- The front of an IEC 60320 C19 outlet, 16 A, in a rack power unit; four per unit, 16,000 a year.
- Datum: window centre on the case's front, z outward (mm).
- Case: 1.2 steel, window 38x30.6, M3 threads at x ±22.5. Room on the front: 58x42.
- Plug: blades 6x2 at (-6.5, 4), (6.5, 4) and earth (0, -4); its shroud goes round a block of 28x20 at most, 22 deep.
- Three sprung contacts go in from behind, centred on the blades. Each has a U-shaped web, 5.7 high and 9.25 wide, from z -17 to -27, with leaves 5 wide reaching z -1.9.
- A cap closes the back at z -28.5, on two 2.2 tapping screws at y ±12.2.
- Loads: 60 N plug pull, 75 N push.
- No finger may reach the contacts; the material mustn't feed a fire.

Live parts and a shape full of small ribs call for moulding, in PBT-GF30 V0. The mould opens in a straight line, parted behind the flange: one half forms the plug's groove, the other the contact rooms.

The block is 28 x 20 mm at its root, so that 0.6° of draft only makes it smaller toward the plug. Slots of 6.4 x 2.4 mm, 7 mm wide for earth, have a 0.4 mm lead-in and keep fingers out.

Four ribs round each contact centre it behind its slot, with 0.05 to 0.1 mm of play, so a blade can't stub on a leaf. Their seats have no draft along the web, to hold it over its length. A ledge at z -16.9 takes the plug's pull from the web.

The 54 x 35 mm flange is 3 mm thick, with countersinks for its two screws. Two bosses have 1.9 mm pilot holes, 8 mm deep, for the cap.

The part in CadQuery (millimetres):

```python
"""Outlet body."""

import math
import cadquery as cq

M3_CLEAR = 3.4
SINK_D = 5.8
DRAFT, PLAY = 0.6, 0.2  # draft of the mouldings, and their play a side
FLANGE_W, FLANGE_H, FLANGE_R, FLANGE_T, FLANGE_EDGE, OUTLET_SCREWS = 54, 35, 8, 3, 0.4, 45
GROOVE_W, GROOVE_H, GROOVE_R = 35.5, 28, 7
BLOCK_W, BLOCK_H, BLOCK_R = 28, 20, 4  # at its root: the draft lies inside the standard's size
POLES = {"live": (-6.5, 4, 180), "neutral": (6.5, 4, 0), "earth": (0, -4, 180)}  # slot, and its contact's turn
SLOT_W, EARTH_SLOT_W, SLOT_H = 6.4, 7, 2.4
SLOT_LEAD = 0.4  # lead-in for the blades
WINDOW_W = 38
WINDOW_H = 30.6
WALL, FACE_T, FLOOR_Z, COLLAR_Z = 1.5, 2.4, -19, -28.5
ROOMS_W, ROOMS_H, ROOMS_R, SHELF, RIB = 25.4, 17, 2.5, 1, 1.4  # contact rooms
STOP_Y, STOP_L, STOP_Z, LEDGE_X, LEDGE_L, END_PLAY = 8.4, 2.2, -24, 5.4, 3.2, 0.1  # ribs in them
GUIDES = ((3.45, 0.05), (-3.45, 0.1))  # ribs that centre a contact on its slot: place, and play a side (more where the contact spreads)
GUIDE_W, GUIDE_END, GUIDE_LEAD = 1, 4.5, 0.4
CAP_SCREWS = 24.4
BOSS_D = 4.8
PILOT_D = 1.9
PILOT_L = 8
STRIP = 0.8
LEAF_Y = 2.45
WEB_FRONT = -17
WEB_BACK = -27


def plane_at(z):
    return cq.Workplane("XY", origin=(0, 0, z))


def rounded_rectangle(width, height, radius):
    return cq.Sketch().rect(width, height).vertices().fillet(radius).reset()


def outlet_rooms():
    """The rooms behind the block's face, at their open end: three for contacts, two that save plastic."""
    rib_x = (ROOMS_W / 2 + RIB) / 2
    return (
        rounded_rectangle(ROOMS_W, ROOMS_H, ROOMS_R)
        .rect(ROOMS_W, SHELF, mode="s")
        .push([(0, ROOMS_H / 2), (-rib_x, -ROOMS_H / 2), (rib_x, -ROOMS_H / 2)])
        .rect(RIB, ROOMS_H, mode="s")
        .reset()
        .vertices()
        .filter(lambda v: abs(v.X) < ROOMS_W / 2 - ROOMS_R - 0.1 or abs(v.Y) < SHELF)
        .fillet(0.5)
        .reset()
    )


def outlet_groove():
    """The room for the C20 plug's shroud."""
    block = (
        plane_at(FLOOR_Z)
        .placeSketch(rounded_rectangle(BLOCK_W, BLOCK_H, BLOCK_R))
        .extrude(FLANGE_T - FLOOR_Z, taper=DRAFT)
    )
    return (
        plane_at(FLANGE_T)
        .placeSketch(rounded_rectangle(GROOVE_W, GROOVE_H, GROOVE_R))
        .extrude(FLOOR_Z - FLANGE_T, taper=DRAFT)
        .cut(block)
    )


def funnel(width, height, depth, lead):
    """A slot down from z = 0, with a lead-in at its mouth."""
    mouth = cq.Workplane("XY").rect(width + 2 * lead, height + 2 * lead).extrude(-lead, taper=45)
    return cq.Workplane("XY").rect(width, height).extrude(-depth).union(mouth)


def outlet_guides():
    """Four ribs round one contact, beside its leaves. Their seats hold the web over its whole length, and so have no draft."""
    front, back = FLANGE_T - FACE_T, WEB_BACK + PLAY
    flare = (front - back) * math.tan(math.radians(DRAFT))
    guides = (
        plane_at(front)
        .pushPoints([(x, 0) for x, play in GUIDES])
        .rect(GUIDE_W + 2 * flare, 2 * (GUIDE_END + flare))
        .extrude(back - front, taper=DRAFT)
    )
    for x, play in GUIDES:
        seat = LEAF_Y + STRIP / 2 + play
        half = [
            (seat - (front - WEB_FRONT) * math.tan(math.radians(DRAFT)), front),
            (seat, WEB_FRONT),
            (seat, back + 2 * GUIDE_LEAD),
            (seat + GUIDE_LEAD, back),
        ]
        guides = guides.cut(
            cq.Workplane("YZ", origin=(x, 0, 0))
            .polyline([(-y, z) for y, z in half] + half[::-1])
            .close()
            .extrude(GUIDE_W, both=True)
        )
    return guides


def cap_outline():
    """The outlet's collar with its two screw bosses."""
    x, y, boss, fillet = BLOCK_W / 2, BLOCK_H / 2, BOSS_D / 2, 1
    half = [  # ends of each line and of the arc after it
        ((x, y - BLOCK_R), (x - BLOCK_R, y)),
        ((boss + fillet, y), (boss, y + fillet)),
        ((boss, CAP_SCREWS / 2), (-boss, CAP_SCREWS / 2)),
        ((-boss, y + fillet), (-boss - fillet, y)),
        ((BLOCK_R - x, y), (-x, y - BLOCK_R)),
    ]
    outline = cq.Workplane("XY").moveTo(x, BLOCK_R - y)
    for side in (1, -1):
        for line_end, arc_end in half:
            outline = outline.lineTo(side * line_end[0], side * line_end[1]).tangentArcPoint(
                (side * arc_end[0], side * arc_end[1]), relative=False
            )
    return cq.Sketch().face(outline.close().val())


def contact_places():
    return [cq.Location((x, y, 0), (0, 0, 1), turn) for x, y, turn in POLES.values()]


outlet = (
    cq.Workplane("XY")
    .placeSketch(rounded_rectangle(FLANGE_W, FLANGE_H, FLANGE_R))
    .extrude(FLANGE_T, taper=1)
    .faces(">Z")
    .edges()
    .fillet(FLANGE_EDGE)
)
skirt = (
    cq.Workplane("XY")
    .placeSketch(rounded_rectangle(WINDOW_W - 2 * PLAY, WINDOW_H - 2 * PLAY, GROOVE_R + 1))
    .extrude(FLOOR_Z - WALL, taper=DRAFT)
)
collar = (
    plane_at(FLOOR_Z - WALL)
    .placeSketch(cap_outline())
    .extrude(COLLAR_Z - FLOOR_Z + WALL, taper=DRAFT)
)
rooms = (
    plane_at(COLLAR_Z)
    .placeSketch(outlet_rooms())
    .extrude(FLANGE_T - FACE_T - COLLAR_Z, taper=DRAFT)
)
outlet = outlet.union(skirt).union(collar).cut(outlet_groove()).cut(rooms)

# ribs that keep a leaf from being bent too far
stops = (
    plane_at(FLANGE_T - FACE_T)
    .pushPoints([(x, math.copysign(STOP_Y, y)) for x, y, turn in POLES.values()])
    .rect(RIB, STOP_L)
    .extrude(STOP_Z - FLANGE_T + FACE_T, taper=DRAFT)
)
# ledges that take the plug's pull from the webs
ledges = (
    plane_at(FLANGE_T - FACE_T)
    .pushPoints([(place * cq.Location((LEDGE_X, 0, 0))).toTuple()[0] for place in contact_places()])
    .rect(LEDGE_L, RIB)
    .extrude(WEB_FRONT + END_PLAY - FLANGE_T + FACE_T, taper=DRAFT)
)
outlet = outlet.union(stops).union(ledges)

guides = outlet_guides().val()
for place in contact_places():
    outlet = outlet.union(cq.Workplane(obj=guides.moved(place)))

for name, (x, y, turn) in POLES.items():
    slot = funnel(EARTH_SLOT_W if name == "earth" else SLOT_W, SLOT_H, FACE_T, SLOT_LEAD)
    outlet = outlet.cut(slot.translate((x, y, FLANGE_T)))

pilots = plane_at(COLLAR_Z).rarray(1, CAP_SCREWS, 1, 2).circle(PILOT_D / 2).extrude(PILOT_L)
outlet = (
    outlet.cut(pilots)
    .copyWorkplane(plane_at(FLANGE_T))
    .rarray(OUTLET_SCREWS, 1, 2, 1)
    .cskHole(M3_CLEAR, SINK_D, 90)
)

result = outlet
```
